A hand-turned collar locks the four flukes of a small anchor, open or folded. Heights are from its rim when fully down, in mm.

- Shank: 16 bar. Two pairs of opposite nubs, 5 wide and 24 across, have flat undersides at 27.9 and 134.5. A wide stop is at 162.5.
- Down, it rests on four lugs from radius 19 outward, between rounded tips at radius 25. The lugs are one casting, pressed onto the shank after the collar; the collar's gap to the lower nubs is then set with a feeler, which takes up the castings' scatter.
- Open flukes: shoulders 24.1 from the axis, starting 0.5 below the rim, leaning out 15° and ending at 3.6. One may push inward with 2 kN.
- Folded points: a bundle 24 across at height 115.6, 36 across 7 lower and 43 across 14 lower. Cover at least 5 of it.
- The rim must rise to 125 to free the points.
- Lock within a quarter turn, in wet gloves; resist turning back once lifted.
- Salt water and sand; 20,000 a year.

A cup does both jobs: its skirt stands behind the open shoulders, and its hollow takes the folded points. The skirt leans out 15° like the shoulders, to 51 mm across. The mouth is 40 mm wide, so the cup seats on the bundle with about 11 mm of the points inside.

I cast it in ductile iron, rim down, with a single core for cup, bore and keyways, then galvanize it. The wall is about 4 mm at the rim and nearly 6 mm in the dome, to carry the side push.

The 18 mm bore and the keyways, 6.5 mm wide and 27 mm across, leave room for rough zinc and sand. The level top is at 26 mm. On it, lips 1.5 mm high pass 0.4 mm under the lower nubs, and block them once the collar has lifted. It is locked from 48° of twist. Two ribs rise to 32.5 mm as finger grips; they also meet the nubs and end the twist. With the rim at 125 mm they are still 5 mm below the stop.

CAD program (CadQuery, mm):

```python
"""Collar."""

from math import asin, cos, radians, sin, sqrt, tan
import cadquery as cq

DRAFT, EDGE_R = 1.5, 1
SLOPE = tan(radians(DRAFT))
COLLAR_D, COLLAR_H, RIM_R = 51, 26, 1
SKIRT_H, SKIRT_TAPER = 6, 15  # under the dome, it drops behind the flukes' shoulders
SKIRT_R = COLLAR_D / 2 - SKIRT_H * tan(radians(SKIRT_TAPER))
CUP = [(20, 0), (19, 11.5), (13.5, 20.5)]  # radius, height
BORE_D, KEYWAY_W, KEYWAY_SPAN = 18, 6.5, 27
LIP_ANGLE, LIP_H = 22, 1.5  # the lips pass under the nubs only while the collar is fully down
LIP_REACH, LIP_W, LIP_DRAFT = 14.5, 3, 10
RIB_ANGLE, RIB_T = -31, 4.4
RIB_FOOT, RIB_TOP = (21.5, 18), (16.5, 32.5)  # reach, height


def collar_body():
    """The collar's outside, without cup and bore."""
    radius = COLLAR_D / 2
    widest, land = (radius, SKIRT_H), (sqrt(radius**2 - (COLLAR_H - SKIRT_H)**2), COLLAR_H)
    middle = asin((COLLAR_H - SKIRT_H) / radius) / 2
    # Dome with a level top, on a tapered skirt
    dome = (
        cq.Workplane("XZ")
        .lineTo(SKIRT_R, 0)
        .lineTo(*widest)
        .threePointArc((radius * cos(middle), SKIRT_H + radius * sin(middle)), land)
        .lineTo(0, COLLAR_H)
        .close()
        .revolve(360, (0, 0, 0), (0, 1, 0))
        .faces("<Z")
        .edges()
        .fillet(RIM_R)
    )
    # Two ribs, each on one side of a keyway
    (foot_reach, foot_z), (top_reach, top_z) = RIB_FOOT, RIB_TOP
    ribs = (
        cq.Workplane("XY", origin=(0, 0, foot_z))
        .slot2D(2 * foot_reach, RIB_T + 2 * SLOPE * (COLLAR_H - foot_z), RIB_ANGLE)
        .workplane(offset=top_z - foot_z)
        .slot2D(2 * top_reach, RIB_T + 2 * SLOPE * (COLLAR_H - top_z), RIB_ANGLE)
        .loft()
        .faces(">Z")
        .edges()
        .fillet(RIM_R)
    )
    # Two low lips, on the other side
    lips = (
        cq.Workplane("XY", origin=(0, 0, COLLAR_H))
        .slot2D(2 * LIP_REACH, LIP_W, LIP_ANGLE)
        .extrude(LIP_H, taper=LIP_DRAFT)
    )
    return dome.union(ribs).union(lips)


def collar_hollow():
    """The cup with its rounded mouth, and the bore with its keyways."""
    ceiling, mouth = CUP[-1][1], CUP[0][0] + 1.5 * RIM_R
    outline = (
        cq.Workplane("XY")
        .moveTo(*CUP[0])
        .threePointArc(CUP[1], CUP[2])
        .lineTo(0, ceiling)
        .lineTo(0, -RIM_R)
        .lineTo(mouth, -RIM_R)
        .lineTo(mouth, 0)
        .close()
        .val()
    )
    profile = (
        cq.Sketch()
        .face(outline)
        .vertices(cq.selectors.NearestToPointSelector((*CUP[0], 0)))
        .fillet(RIM_R)
        .reset()
    )
    cup = cq.Workplane("XZ").placeSketch(profile).revolve(360, (0, 0, 0), (0, 1, 0))

    play = SLOPE * (COLLAR_H - ceiling / 2)
    opening = (
        cq.Sketch()
        .rect(KEYWAY_SPAN + 2 * play, KEYWAY_W + 2 * play)
        .vertices()
        .fillet(EDGE_R + play)
        .reset()
        .circle(BORE_D / 2 + play)
        .clean()
    )
    bore = (
        cq.Workplane("XY", origin=(0, 0, ceiling / 2))
        .placeSketch(opening)
        .extrude(COLLAR_H, taper=DRAFT)
    )
    return cup.union(bore)


result = collar_body().cut(collar_hollow())
```
